On each side of a rover a rocking hub turns on a stub that this part forms. Take the hub's middle as datum, outward positive. Two ball bearings 40 x 68 x 15 mm have their outer faces at -48 and +48, with a spacer between their inner rings, all to be clamped without play. A chassis cross tube, 50 x 4 mm, ends at -61 and holds the part. When the rover drives sideways against rocks, the wheels load it with 0.8 kN upward at +129 and 1.1 kN outward at ground level, 612 mm below. A sensor outside the hub needs a small magnet holder at the outer end. The hub rocks 12° each way in sand. Two a year.

At the inner bearing's shoulder the bending is 0.8 kN x 177 mm + 1.1 kN x 612 mm = 0.81 kN m. The bearings limit the diameter to 40 mm, and I want a bore for the magnet holder, so I turn the axle from 42CrMo4. With a 30 mm bore the section has 4.3 cm³, and the stress is 190 MPa, well below this steel's yield.

A collar 48 mm across lies between the tube's end and the first inner ring. Beyond it the 40 mm seat, held to h6, carries both bearings and the spacer. The nose, 12 mm long beyond the bearings, has a thread M40 x 1.5 for a lock nut that clamps the rings against the collar.

Inboard, a plug of 41.8 mm reaches 60 mm into the tube. It is bonded there, and an M6 bolt across tube and plug secures it, 30 mm from the tube's end.

The part in OpenSCAD (millimetres):

```openscad
// Rocker axle. z = 0 is the middle of the hub; the nose has a thread M40 x 1.5

$fn = 96;
eps = 0.1;

CLEAR = 6.6;  // M6
LEAD = 0.5;
ROCKER_X = 386;
LEG_D = 60;
SADDLE_BACK = 8;
HUB_PLATE_T = 10;
HUB_HALF = LEG_D / 2 + SADDLE_BACK;
HUB_FACE = HUB_HALF + HUB_PLATE_T;
PIVOT_BEARING_BORE = 40;  // 6008
CROSS_D = 50;
CROSS_WALL = 4;
CROSS_HALF = 325;
AXLE_START = 265;
AXLE_BOLT_X = 295;
AXLE_BORE = 30;
AXLE_SHOULDER = 48;
AXLE_NOSE = 12;

start = AXLE_START - ROCKER_X;
collar = CROSS_HALF - ROCKER_X;
plug = CROSS_D / 2 - CROSS_WALL - 0.1;
r = PIVOT_BEARING_BORE / 2;
nose = HUB_FACE + AXLE_NOSE;
chamfer = 1;

module body() {
    rotate_extrude()
        polygon([
            [AXLE_BORE / 2, start],
            [plug - chamfer, start],
            [plug, start + chamfer],
            [plug, collar],
            [AXLE_SHOULDER / 2, collar],
            [AXLE_SHOULDER / 2, -HUB_FACE - LEAD],
            [AXLE_SHOULDER / 2 - LEAD, -HUB_FACE],
            [r, -HUB_FACE],
            [r, nose - chamfer],
            [r - chamfer, nose],
            [AXLE_BORE / 2, nose]
        ]);
}

// Clearance hole for the cross bolt, through both walls
module bolt_hole() {
    translate([0, 0, AXLE_BOLT_X - ROCKER_X])
        rotate([0, 90, 0])
            cylinder(d = CLEAR, h = 2 * (plug + eps), center = true);
}

difference() {
    body();
    bolt_hole();
}
```
